- Top ring of a turbopump's stator stack. It holds the uppermost fixed blade row in place, forms the wall round the first rotor disc, and passes a rubber ring's push down the stack.
- Heights are from the underside of that blade row.
- Blade row: two loose halves, 9.5 mm thick, with a solid rim from 218 to 223.8 mm diameter.
- Ring below: its top face, at 0, is a lip 223.9 mm across and 1.8 mm high, with a wider ledge under it.
- Housing: 229 mm bore, with a shoulder at 26.6 mm that must not touch the stack.
- O-ring 222 × 3 under the shoulder, to be squeezed to 2.4 mm.
- Rotor blades: 216 mm across, from 10.75 to 24.75 mm.
- High vacuum, process gas.
- Quantity: 600 a year.

Two loose halves need something round them, so the ring has a skirt 2.4 mm thick with a 224 mm bore. It centres the halves and reaches 1.6 mm down over the lip of the ring below, which lines up the stack. The skirt stops 0.2 mm short of the ledge there, so the push goes through the blade row's rim and grips it.

Above the row the bore narrows to 218 mm and runs 1 mm from the blade tips.

The top face lies at 26 mm, 0.6 mm under the housing's shoulder. A step 1.8 mm lower carries the O-ring and leaves it 2.4 mm of height. The space beside the lip is 3.5 mm wide, so the 3 mm cord fills π × 1.5² / (2.4 × 3.5) = 84% and has room to spread.

All of it is round, so it is turned, from 6061-T6. The outside is 228.84 mm and slides into the housing.

The part in CadQuery (millimetres):

```python
"""Inlet spacer. Its skirt centres the stator halves at z = 0 and registers on the ring below."""

import cadquery as cq

BORE_R = 114.5
EDGE_BREAK = 0.3  # on edges that a hand meets
ROTOR, STATOR = 14, 9.5
TIP_R = 108
TIP_GAP = 1
ROW_GAP = 1.25
RIM_R = 112
STEP_H = 1.8
STACK_RING = (222, 3)

grip, top, outer = STATOR, ROTOR + STATOR + 2 * ROW_GAP, BORE_R - 0.08
step = STACK_RING[0] / 2  # the top one carries the ring that presses the stack
bore = [(TIP_R + TIP_GAP, top), (TIP_R + TIP_GAP, grip)]

spacer = (
    cq.Workplane("XZ")
    .polyline([
        (RIM_R, 0.2 - STEP_H),
        (outer, 0.2 - STEP_H),
        (outer, top - STEP_H),
        (step, top - STEP_H),
        (step, top),
        *bore,
        (RIM_R, grip),
    ])
    .close()
    .revolve(360, (0, 0, 0), (0, 1, 0))
    .edges(cq.selectors.RadiusNthSelector(0))
    .chamfer(EDGE_BREAK)
)

result = spacer
```
